A camera lift stands on top of a pipe crawler between two side members. This is the right-hand one, which joins the lift's shafts to the crawler's nose and lid.

Positions are (rearward, up) in mm from the lift's main pivot.
- Main shaft: fixed, ending in a hexagon 8.95 mm across flats with two corners on the horizontal line. It passes 5.5 N m into this part.
- Link shaft: 5.98 mm end at (−45, −13.5).
- Spring rod: M3 end thread at (−18, −19).
- Lid lug: M4 at (−33, −19.5).
- Nose: M6 at (−244.5, −23), in a pocket 3 mm deep whose front edge is at −251.8, lower edge at −33.3 and upper edge at −6.7.
- A 5 mm stop pin at (−67.3, −11.7), pressed in, takes up to 450 N from a link.
- The lid lies at −26 behind −231. Ahead of −65, stay below 0.
- Sewage splash. 400 a year.

All the joints lie in one plane and the nose pocket is 3 mm deep, so a flat 3 mm plate does the job. I laser cut it from 304, which needs no coating, and ream the holes for the link shaft and the pin. The main shaft's hexagon has only 0.05 mm of play, which the laser alone does not hold, so I cut it a little small and broach it to size.

The main band is 18 mm high and clears the lid by 1 mm. At the front a tab drops 8 mm lower to fill the nose's pocket. At the rear the band rises into a 9 mm radius round the main pivot.

The main shaft must not turn, so its hole is a 9 mm hexagon that takes the 5.5 N m on its flats. The link shaft has a 6 mm hole, and the stop pin a 4.98 mm hole that grips it. The three other screws pass through clearance holes, so the shafts and not the screws set the position. Part of the upper outer edge has a 2 mm bevel.

The model, in build123d:

```python
"""Right rail. x runs forward, y up and z outward; the main pivot is at x = -124, y = 133.

The left rail is drawn first, with x rearward and the pivot at x = 124, and then mirrored.
"""

from math import atan2, cos, degrees, radians, sin, tan
from build123d import *

CLEARANCE = {2: 2.2, 2.5: 2.7, 3: 3.4, 4: 4.5, 5: 5.5, 6: 6.6}
SLIP = 0.02
LUG_AT = (91, 113.5)
LIFT_ANGLE, LIFT_RANGE = 65, (-64, 6)  # the arm's back against the floor, and its travel from there
PIVOT, LINK_PIVOT, SPRING_PIVOT = (124, 133), (79, 119.5), (106, 114)
NOSE_Y = (-129, -112)
NOSE_SCREW = (-120.5, 110)
RAIL_T = 3
RAIL_Z = (108, 126)
RAIL_FRONT = -127.5
RAIL_TAB_Z = 100
RAIL_END_R = 9
RAIL_BEVEL_Y, RAIL_BEVEL, CLIP_AT = (-68, -4), 2, (33, 115)
LIFT_STOP_D = 5
LIFT_STOP_LEVER = 20
LINK_W = 15
LINK_KNEE = (18, 31)
PIVOT_HEX = 9
X = Vector(1, 0, 0)
Z = Vector(0, 0, 1)


def polar(r, angle):
    return r * cos(radians(angle)), r * sin(radians(angle))


def half_section(*corners):
    """The half section of a turned piece, from corners (radius, z) or (radius, z, chamfer)."""
    points = []
    for before, corner, after in zip(corners[-1:] + corners[:-1], corners, corners[1:] + corners[:1]):
        here = Vector(*corner[:2])
        points += [here + (Vector(*other[:2]) - here).normalized() * corner[2] for other in (before, after)] if len(corner) > 2 else [here]
    return Plane.XZ * Face(Wire.make_polygon(points))


def rounded_outline(*corners):
    """A flat outline from corners (x, y) or (x, y, radius)."""
    with BuildSketch() as outline:
        add(Face(Wire.make_polygon([c[:2] for c in corners])))
        for corner in corners:
            if len(corner) > 2:
                fillet(outline.vertices().sort_by_distance((*corner[:2], 0))[0], corner[2])
    return outline.sketch


class Bore(BasePartObject):
    """A round cut down from z = 0, through corners (radius, depth)."""

    def __init__(self, *corners):
        section = half_section((0, 0), *[(r, -depth) for r, depth in corners], *([(0, -corners[-1][1])] if corners[-1][0] else []))
        super().__init__(Solid.revolve(section, 360, Axis.Z), mode=Mode.SUBTRACT)


def plain(d, depth):
    Bore((d / 2, 0), (d / 2, depth))


def hexagon(across):
    with BuildSketch() as outline:
        RegularPolygon(across / 2, 6, major_radius=False)
    return outline.sketch


LEAN_UP, LEAN_DOWN = (90 - LIFT_ANGLE - travel for travel in LIFT_RANGE[::-1])  # of arm and links, from the upright
LIFT_STOP = Vector(*LINK_PIVOT) + Vector(LIFT_STOP_LEVER, (LINK_W + LIFT_STOP_D) / 2).rotate(Axis.Z, degrees(atan2(LINK_KNEE[1], LINK_KNEE[0])) + LEAN_DOWN)


def rail_outline():
    """The left rail's outline: x runs rearward and y up."""
    low, top = RAIL_Z
    above, below = (Vector(*PIVOT) + Vector(*polar(RAIL_END_R, a)) for a in (106, -42))
    rise = (above.X - (above.Y - top) / tan(radians(16)), top, 50)
    heel = (below.X - (below.Y - low) / tan(radians(48)), low, 8)
    with BuildSketch() as outline:
        face = rounded_outline((RAIL_FRONT, RAIL_TAB_Z, 2.5), (NOSE_Y[1], RAIL_TAB_Z, 2), (NOSE_Y[1], low, 2), heel, (below.X, below.Y), PIVOT, (above.X, above.Y), rise, (RAIL_FRONT, top, 2.5))
        add(face)
        with Locations(PIVOT):
            Circle(RAIL_END_R)
    return outline.sketch


def make_left_rail(clip=True):
    """z = 0 is the inner face."""
    with BuildPart() as rail:
        extrude(rail_outline(), RAIL_T, dir=Z)
        for point, d in ((NOSE_SCREW, CLEARANCE[6]), (LUG_AT, CLEARANCE[4]), (SPRING_PIVOT, CLEARANCE[3]), (LINK_PIVOT, 6), ((LIFT_STOP.X, LIFT_STOP.Y), LIFT_STOP_D - SLIP), *([(CLIP_AT, 3)] if clip else [])):
            with Locations((*point, RAIL_T)):
                plain(d, RAIL_T)
        extrude(Pos(*PIVOT) * hexagon(PIVOT_HEX), RAIL_T, mode=Mode.SUBTRACT)
        # the bevel along the upper outer edge
        reach, start, end = RAIL_BEVEL + 1, *RAIL_BEVEL_Y
        with BuildSketch(Plane.YZ.offset(start)):
            Polygon((RAIL_Z[1] + 1, RAIL_T - reach), (RAIL_Z[1] + 1, RAIL_T), (RAIL_Z[1] + 1 - reach, RAIL_T), align=None)
        extrude(amount=end - start, dir=X, mode=Mode.SUBTRACT)
        with Locations(*[(y, RAIL_Z[1] + 1, RAIL_T) for y in RAIL_BEVEL_Y]):
            Bore((reach, 0), (0, reach))
    return rail.part


left = make_left_rail(clip=False)
with BuildPart() as rail:
    add(left)
    mirror(about=Plane.YZ, mode=Mode.REPLACE)

result = rail.part
```
